- The pivot boss of a welded lift crank on a mower.
- Datum: the crank's middle plane on its pivot axis.
- Two parallel crank plates, 4 mm thick, lie with their centres 5.5 either side of the datum. Each has a round boss of 40 diameter to weld to.
- A bronze bush, 18 bore, 22 outside, 30 long, is pressed in and runs on a fixed pin.
- Endwise there is 31 between the pin's head and its washer.
- Load: up to 1.6 kN across the axis when the lift stalls.
- Motion: slow swings of 43 degrees, in dust and wet.
- Quantity: 1,200 a year.

The hub has to hold the bush over its whole length and give both plates something to weld to. It is a plain ring, 30 mm long like the bush, which leaves 0.5 mm at each end of the 31 mm space. Over that length 1.6 kN presses the bush with only 1.6 kN / (18 × 30) = 3 MPa.

The outside is 28 mm. That leaves a 3 mm wall round the bush, and nearly 6 mm of plate round the hub in a 40 mm boss. The outside is straight, without a step, so the plates slide on from either end and the welding jig sets their spacing.

S235 bar turns easily and welds without preheating. Welding shrinks the bore, so it is reamed to 22 mm afterwards and masked when the crank is powder-coated. The bush then goes in last, into a round hole.

The part in CadQuery (millimetres):

```python
"""Crank hub. The pivot axis is z; z = 0 is one end of the hub, and the crank's middle plane is at z = 15."""

import cadquery as cq

CRANK_HUB = 28
CRANK_HUB_LENGTH = 30
CRANK_BUSH = 22


def ring(bore, outside, length, lead=0.0):
    """A plain ring from z = 0, with its edges broken by lead."""
    body = cq.Workplane("XY").circle(outside / 2).circle(bore / 2).extrude(length)
    return body.faces("<Z or >Z").edges().chamfer(lead) if lead else body


result = ring(CRANK_BUSH, CRANK_HUB, CRANK_HUB_LENGTH, 0.5)
```
